Four flat inductive sensors watch a carriage's position along a beam, each on a bracket of its own, which makes 1600 a year. Heights are from the machine's bed, distances from the beam's flank. The flank has a T-slot with its mouth centred 12 mm high and 4.5 mm wide, for sliding M3 nuts. A steel flag passes with its underside 12.1 mm high, covering 6.5 to 17.5 mm from the flank. The sensor is 23 mm long, 8 mm wide and 7.4 mm high, senses upward up to 2.5 mm, and is held by one M3 x 6 screw through its middle that uses up 3 mm inside it. The gap to the flag should be 1 to 1.5 mm, and roller pins pass 20.5 mm above the bed. The bracket must slide along for setting and not twist.

A plain angle does this job: one leg on the flank, one under the sensor. It is laser cut and bent from DC01 and zinc plated, which needs no tool of its own.

The sheet is 3 mm thick, so the sensor's screw gets its 3 mm of thread in the bracket itself and no nut is needed below. The lower leg starts 0.5 mm above the bed, which puts the sensor's top at 10.9 mm and the gap to the flag at 1.2 mm.

The tapped hole is 10.2 mm from the flank. The sensor's edge then clears the inside of the bend by 0.2 mm, and the sensor lies wholly on the 15 mm leg.

The upright leg is 16.5 mm high and ends 3.5 mm below the passing pins. Two holes 30 mm apart in the 40 mm length keep the bracket level while it slides along the slot.

The model, in CadQuery:

```python
"""Sensor bracket."""

import cadquery as cq

CLEARANCE = {3: 3.4, 4: 4.5, 5: 5.5}
SIDE_SLOT_Z = 12
BRACKET_L, BRACKET_W, BRACKET_H, BRACKET_T, BRACKET_Z, BRACKET_HOLE_XS = 40, 15, 16.5, 3, 0.5, (-15, 15)
SENSOR_Y = 10.2


def angle(width, height, sheet, length):
    """An angle with its outer corner at the origin, bent to a radius of one thickness."""
    return (
        cq.Workplane("YZ")
        .polyline([(0, 0), (width, 0), (width, sheet), (sheet, sheet), (sheet, height), (0, height)])
        .close()
        .extrude(length / 2, both=True)
        .edges(cq.selectors.NearestToPointSelector((0, sheet, sheet)))
        .fillet(sheet)
        .edges(cq.selectors.NearestToPointSelector((0, 0, 0)))
        .fillet(2 * sheet)
    )


result = (
    angle(BRACKET_W, BRACKET_H, BRACKET_T, BRACKET_L)
    .copyWorkplane(cq.Workplane("XZ"))
    .pushPoints([(x, SIDE_SLOT_Z - BRACKET_Z) for x in BRACKET_HOLE_XS])
    .hole(CLEARANCE[3])
    .copyWorkplane(cq.Workplane("XY", origin=(0, 0, BRACKET_T)))
    .pushPoints([(0, SENSOR_Y)])
    .hole(3)
)
```
